- An insulating layer between a live circuit board and the earthed metal flange below it. It must also close the open bearing bore in the flange, so that grease and dust stay out of the electronics.
- Datum: flange face, motor axis at 0, 0.
- Bearing bore: 48 mm across at the face; the shaft ends 2 mm below it.
- Raised rim round the face: 152.4 mm inside.
- Bosses, 9 mm across, at (47, 51), (54, 0), (47, -51), (-32, -51), (-52, 46) and (54, -23).
- Heat pad 42 x 18 mm, centred on (-24, 44), long side along x.
- Lead opening: 14 mm across at (-45.8, 21.3), with a rubber seal standing 1 mm out.
- The board's underside is 10 mm up; up to 566 V, the peak of the 400 V mains.
- Yearly need: 20,000.

Nothing presses on this piece; it has to insulate and lie flat. Polyester film 0.5 mm thick does that, and is stiff enough to span the 48 mm bearing bore without support. It stays clear of the shaft's end, which is 2 mm below.

The shape is flat, so a cutting die makes outline and openings in one stroke. The disc is 151 mm across, 0.7 mm inside the rim all round. Boss holes are 10 mm and the pad's window is 43 x 19 mm, both 0.5 mm clear on each side. The lead opening gets a 16 mm hole, clear of the rubber seal.

Three of the bosses stand close to the rim and leave webs of only about 1 mm outside their holes. The film therefore has an adhesive back, which holds those webs down.

The part in FreeCAD (millimetres):

```python
"""Liner. It also shuts the bearing's bore off from the electronics."""

import FreeCAD as App
import Part
from FreeCAD import Vector

case_r = 82
wall = 3
tray_screws = [(47, 51), (54, 0), (47, -51)]
board_screws = tray_screws + [(-32, -51), (-52, 46)]
earth_at = (54, -23)
module_at = (-24, 44)
module_pad = (42, 18)
liner_thick = 0.5
lead_r = 50.5
lead_angle = 155
lead_d = 14.8
lead_place = App.Rotation(Vector(0, 0, 1), lead_angle).multVec(Vector(lead_r, 0, 0))


def module_hole(grow=0):
    x, y = (size / 2 + grow for size in module_pad)
    corner = Vector(module_at[0] - x, module_at[1] - y, 0)
    box = Part.makeBox(2 * x, 2 * y, liner_thick, corner)
    upright = [e for e in box.Edges if e.BoundBox.ZLength > liner_thick / 2]
    return box.makeFillet(3, upright)


holes = [Part.makeCylinder(5, liner_thick, Vector(x, y, 0)) for x, y in board_screws + [earth_at]]
holes.append(Part.makeCylinder(lead_d / 2 + 0.6, liner_thick, lead_place))
holes.append(module_hole(0.5))

part = Part.makeCylinder(case_r - wall - 3.5, liner_thick)
for hole in holes:
    part = part.cut(hole)

result = part
Part.show(result)
```
